Under each motor of a 244 g quadcopter this part closes the mount, holds a loose trim ring in place and meets the floor if the aircraft tips over. It must go on without tools, over the heads of the motor's screws; it comes off only when a motor is changed, and may then be replaced. Count heights from the ring's lower face. The ring is 1.2 mm thick, with a 13.4 mm bore and 16 mm outside. Four screw heads, 4 mm wide on a 9 mm circle, stand 0.4 mm below that face. In the middle a 4 mm hole leads up to a ledge at 6.2 mm; above it the hole is 5 mm wide, and the motor begins at 8.2 mm. Landings are on rubble and concrete. Four on each aircraft make 400 a year.

A foot with its own clip needs a tough, springy plastic, and PA12 powder makes it in one piece. It is printed lying down, so that the clip's two prongs bend along the layers.

The clip is a 3.8 mm stem, split by a 2.0 mm slit. Each prong is 0.9 mm thick and carries a barb that reaches 0.45 mm past the hole's edge and catches on the ledge. The barb's shoulder is square, so it holds until the foot is prised off and replaced. The barb is 2.8 mm wide, and its corners pass the hole only when the prong has moved √(2.45² − 1.4²) − √(2² − 1.4²) = 0.58 mm. Pushing it through thus strains the prong by about 1.5 × 0.9 × 0.58 / 6.5² = 1.9 %. The barbs end at 8.0 mm, 0.2 mm under the motor.

The slit is as wide as the prongs' tips need: they move 0.58 × (1 + 1.5 × 1.5 / 6.5) = 0.78 mm each, and have 1.0 mm. With a 1.4 mm slit the barbs would be 3.1 mm wide and their corners would need 0.63 mm; the tips would then have to move 0.85 mm but have only 0.7 mm, and would meet before the barbs are through. The shoulder lies at 6.5 mm, 0.3 mm above the ledge, for the scatter of the prints: level with the ledge, it would not catch on a foot slightly too short. Foot and ring can therefore drop by about 0.3 mm, but stay trapped.

The flange is 14.5 mm across, so it overlaps the ring's bore by 0.55 mm all round and traps it. Four shallow pockets, 0.6 mm deep, clear the screw heads. Below, the foot narrows to an 8.5 mm boss, 6 mm down, hollowed by a 6 mm bore and with four flutes round it.

CAD program (OpenSCAD, mm):

```openscad
// Foot.

$fn = 96;
eps = 0.01;

M2_HEAD = [4, 1.6];
PRINT_GAP = 0.3;
SEAT_DROP = 3;
SEAT_RELIEF = 4;
SEAT_CATCH = 5;  // step on which the foot's barbs catch
SEAT_CATCH_Z = 2;
RING_T = 1.2;
FOOT_D = 14.5;
FOOT_BOSS = 8.5;
FOOT_H = 6;
FOOT_CONE = 3.8;
FOOT_FLANGE = 1.4;
FOOT_CHAMFER = 0.8;
FOOT_FLARE = 0.3;
FOOT_FLUTE = 4.4;
FOOT_FLUTE_R = 6.7;
FOOT_RECESS = 0.6;  // it covers the motor screws and snaps in between them
FOOT_BORE = 6;
FOOT_SLIT = 2;
FOOT_STEM = 3.8;
FOOT_BARB = 0.45;
FOOT_BARB_L = 1.5;
FOOT_LAND = 0.6;
MOTOR_PCD = 9;

stem = FOOT_STEM / 2;
catch = RING_T + SEAT_DROP + SEAT_CATCH_Z + PRINT_GAP;  // the barbs' shoulders clear the step by the gap

module body() {
    rotate_extrude()
        polygon([
            [0, catch + FOOT_BARB_L],
            [0, -FOOT_FLANGE - FOOT_RECESS],
            [FOOT_BORE / 2, -FOOT_FLANGE - FOOT_RECESS],
            [FOOT_BORE / 2, -FOOT_H],
            [FOOT_BOSS / 2 - FOOT_CHAMFER, -FOOT_H],
            [FOOT_BOSS / 2, FOOT_CHAMFER - FOOT_H],
            [FOOT_BOSS / 2 + FOOT_FLARE, -FOOT_CONE],
            [FOOT_D / 2, -FOOT_FLANGE],
            [FOOT_D / 2, 0],
            [stem, 0],
            [stem, catch],
            [SEAT_RELIEF / 2 + FOOT_BARB, catch],
            [SEAT_RELIEF / 2 + FOOT_BARB, catch + FOOT_LAND],
            [stem - FOOT_BARB / 2, catch + FOOT_BARB_L]
        ]);
}

module stem_cuts() {
    linear_extrude(catch + FOOT_BARB_L + eps) {
        square([FOOT_SLIT, SEAT_CATCH], center = true);
        for (side = [-1, 1])  // flats, so that the two barbs pass the hole
            translate([0, side * (FOOT_STEM - FOOT_SLIT / 4)])
                square([SEAT_CATCH, FOOT_STEM], center = true);
    }
}

difference() {
    body();
    stem_cuts();
    for (a = [45 : 90 : 315])
        rotate([0, 0, a])
            translate([MOTOR_PCD / 2, 0, -FOOT_RECESS])
                cylinder(d = M2_HEAD[0] + PRINT_GAP, h = FOOT_RECESS + eps);
    for (a = [0 : 90 : 270])
        rotate([0, 0, a])
            translate([FOOT_FLUTE_R, 0, -FOOT_FLANGE - FOOT_H])
                cylinder(d = FOOT_FLUTE, h = FOOT_H);
}
```
